- Two carbon springs, one nested inside the other, close together and slide a little at every step of a prosthetic foot. This part keeps carbon from wearing carbon.
- Datum: height above the floor, with the foot unloaded.
- Contact zone: from 61 to 101 mm up, round the back of the ankle.
- Gap between the springs: 1.1 mm at the lower end, closing to an even 0.5 mm. Some of it must stay free at rest.
- Carrier: the outer spring's hollow face, with radii of 65 and 56.5 mm.
- Inner spring: 55 mm wide low down and about 47 mm at the top of the zone.
- One contact per step, in sweat and fine grit.
- 1,500 a year.

A film is enough, because the part only separates two faces and carries no load of its own. PET at 0.25 mm takes half of the 0.5 mm gap and leaves the springs free at rest. It is slippery, takes up little water and bends to the 56.5 mm radius without forming.

The strip is 42 mm long, measured along the curve, and covers the contact zone. At 45 mm wide it stays inside the inner spring's edges even where that spring is narrowest, so they don't catch its sides.

It is a plain rectangle, laser-cut from self-adhesive sheet. A worn strip can be peeled off and replaced when the springs are apart.

The part in FreeCAD (millimetres):

```python
"""Rub strip. Slippery film, as it lies on the outer leaf. The inner leaf closes the gap and slides on it from about 450 N on the toe.

The strip's origin is the middle of its lower end, on the outer leaf's face, 61 mm above the floor. x runs up along the face there, and z points to the inner leaf.
"""

import FreeCAD as App
import Part
from FreeCAD import Vector
from math import atan2, cos, degrees, radians, sin

INNER_T = 4
OUTER_T = 5                    # at the forefoot clamp
SHIM_T = 0.5
INNER_RUNS = [10, (176, 20), (86, 15), (52, 56)]
OUTER_FACE_RUNS = [10, (340, 6), (97, 26)]          # then it closes on the inner leaf, and follows that at SHIM_T
SOLE_FLAT = 24
SOLE_R = 260
TOP_TRIM = 60
CLAMP_X, CLAMP_SLOPE = -71, 11          # on the outer leaf's upper face
BOLT_AT = (-3.5, 117.7)                 # midway between the heads, on their bearing plane
SEAT_SLOPE = 15
PLATE_T = 3.42
STRIP_FROM, STRIP_TO, STRIP_W, STRIP_T = 108, 150, 45, 0.25     # rub strip on the outer leaf, where the C-springs close on each other


class Run:
    def __init__(self, start, heading, length, radius):    # radius: 0 if straight, negative if it turns right
        self.start = start
        self.heading = heading
        self.length = length
        self.radius = radius


def way(angle):
    return Vector(cos(radians(angle)), 0, sin(radians(angle)))


def length_of(runs):
    return sum(run.length for run in runs)


def along(runs, s):
    """The point and the heading at s along a face."""
    run, *rest = runs
    if rest and s > run.length:
        return along(rest, s - run.length)
    if not run.radius:
        return run.start + way(run.heading) * s, run.heading
    heading = run.heading + degrees(s / run.radius)
    return run.start + (way(run.heading + 90) - way(heading + 90)) * run.radius, heading


def end_of(runs):
    return along(runs, length_of(runs))


def course(point, heading, pieces):
    """A face, from its lengths and (radius, turn) pairs."""
    runs = []
    for piece in pieces:
        radius, turn = piece if isinstance(piece, tuple) else (0, 0)
        runs.append(Run(point, heading, radius * radians(abs(turn)) if radius else piece, radius if turn > 0 else -radius))
        point, heading = end_of(runs)
    return runs


def landed(runs, point, heading, last):
    """The face carried on by the arc that meets the line through point at that heading, and by a last piece."""
    start, turned = end_of(runs)
    radius = (point - start).dot(way(heading - 90)) / (1 - cos(radians(heading - turned)))
    return runs + course(start, turned, [(radius, heading - turned), last])


def merged(runs, face):
    """The face carried on by the arc that touches the first arc of another face, and then by that face."""
    (start, heading), arc = end_of(runs), face[0]
    off = start - arc.start - way(arc.heading + 90) * arc.radius
    radius = (arc.radius ** 2 - off.dot(off)) / (2 * (arc.radius + off.dot(way(heading + 90))))
    inward = off + way(heading + 90) * radius
    touch = degrees(atan2(inward.z, inward.x)) - 90
    return runs + course(start, heading, [(radius, touch - heading)]) + between(face, arc.radius * radians(touch - arc.heading), length_of(face))


def beside(runs, gap):
    """The parallel face, gap to the left."""
    return [Run(r.start + way(r.heading + 90) * gap, r.heading, r.length * (1 - gap / r.radius) if r.radius else r.length,
                r.radius - gap if r.radius else 0) for r in runs]


def between(runs, first, last):
    """The stretch of a face from first to last along it."""
    stretch, s = [], 0
    for run in runs:
        a, b = max(first - s, 0), min(last - s, run.length)
        if b - a > 1e-6:
            stretch.append(Run(*along([run], a), b - a, run.radius))
        s += run.length
    return stretch


def seen_from(runs, point, heading):
    """The face in a frame that has its origin at point and its x along that heading."""
    turn = App.Rotation(Vector(0, 1, 0), heading)
    return [Run(turn.multVec(r.start - point), r.heading - heading, r.length, r.radius) for r in runs]


def draw(runs):
    edges = []
    for run in runs:
        start, middle, end = (along([run], run.length * k)[0] for k in (0, 0.5, 1))
        if run.radius:
            edges.append(Part.Arc(start, middle, end).toShape())
        else:
            edges.append(Part.LineSegment(start, end).toShape())
    return edges


def side_view(upper, lower):
    """The flat face between two faces, in the xz plane."""
    first = Part.LineSegment(lower[0].start, upper[0].start).toShape()
    last = Part.LineSegment(end_of(upper)[0], end_of(lower)[0]).toShape()
    return Part.Face(Part.Wire(draw(upper) + [last] + draw(lower)[::-1] + [first]))


CLAMP_Z = SOLE_R * (1 - cos(radians(CLAMP_SLOPE))) + SOLE_FLAT * sin(radians(CLAMP_SLOPE)) + OUTER_T * cos(radians(CLAMP_SLOPE))


def in_clamp(height):
    return Vector(CLAMP_X, 0, CLAMP_Z) + way(CLAMP_SLOPE + 90) * height


def in_seat(height):
    return Vector(BOLT_AT[0], 0, BOLT_AT[1]) + way(90 - SEAT_SLOPE) * height


def behind(height, pieces):
    """A face from the forefoot screws towards the heel."""
    return course(in_clamp(height), CLAMP_SLOPE, pieces)


def c_face(height, pieces, seat_height):
    """A face of a C-spring, from the forefoot screws up into the adapter."""
    return landed(behind(height, pieces), in_seat(seat_height), 180 - SEAT_SLOPE, TOP_TRIM)


INNER_FACE = c_face(SHIM_T + INNER_T, INNER_RUNS, PLATE_T)
OUTER_FACE = merged(behind(0, OUTER_FACE_RUNS), beside(INNER_FACE[len(INNER_RUNS) - 1:], -INNER_T - SHIM_T))
STRIP_SPOT = along(OUTER_FACE, STRIP_FROM)
STRIP_UNDER = seen_from(between(OUTER_FACE, STRIP_FROM, STRIP_TO), *STRIP_SPOT)

profile = side_view(beside(STRIP_UNDER, STRIP_T), STRIP_UNDER)
strip = profile.translated(Vector(0, -STRIP_W / 2, 0)).extrude(Vector(0, STRIP_W, 0))

result = strip
Part.show(result)
```
